- Keeps three button cells from touching the metal cup that holds them. The cup is the circuit's minus side and the cells' cans are plus, so one touch shorts them.
- Datum: the cup's front rim, z = 0, with z running inward.
- Cup: 12.8 mm bore, flat floor at z = 22.
- Cells: 11.6 mm across, 16.2 mm long as a stack. They lie anywhere from z = 1.0 to 17.8 as the lamp is switched, and must slide freely.
- Behind them a spring, 6 mm across, is wedged in a recess in the middle of the floor, 5.8 mm across and 1 mm deep.
- A contact ring presses flat on the rim; nothing may stand above it.
- The part must stay in the cup when the cells are tipped out.
- 200,000 a year, for a cheap tool.

Only 0.6 mm a side lies between cell and cup, and the part has one section from end to end. A length of extruded PVC tube, cut off square, does the job without a mould.

It is 12.6 mm outside with a 0.4 mm wall. That leaves 0.1 mm a side to the cup, enough for a film of glue, which keeps it in place when the cells are changed. The 11.8 mm bore gives the cells 0.1 mm a side to slide.

The length is 21.5 mm. Standing on the floor, the sleeve covers the cells in every position and ends 0.5 mm below the rim, so the contact ring never meets it. A shorter piece could cover the cells too, but it would have to be held at the right depth while the glue sets; this one finds its place on the floor.

CAD program (CadQuery, mm):

```python
"""Cell sleeve, from its front end, which lies 0.5 mm inside the cup's rim; z runs inward."""

import cadquery as cq

SLEEVE_D, SLEEVE_WALL, SLEEVE_L = 12.6, 0.4, 21.5  # takes IEC LR44 cells
d = SLEEVE_D
bore = SLEEVE_D - 2 * SLEEVE_WALL
length = SLEEVE_L

result = cq.Workplane("XY").circle(d / 2).circle(bore / 2).extrude(length)
```
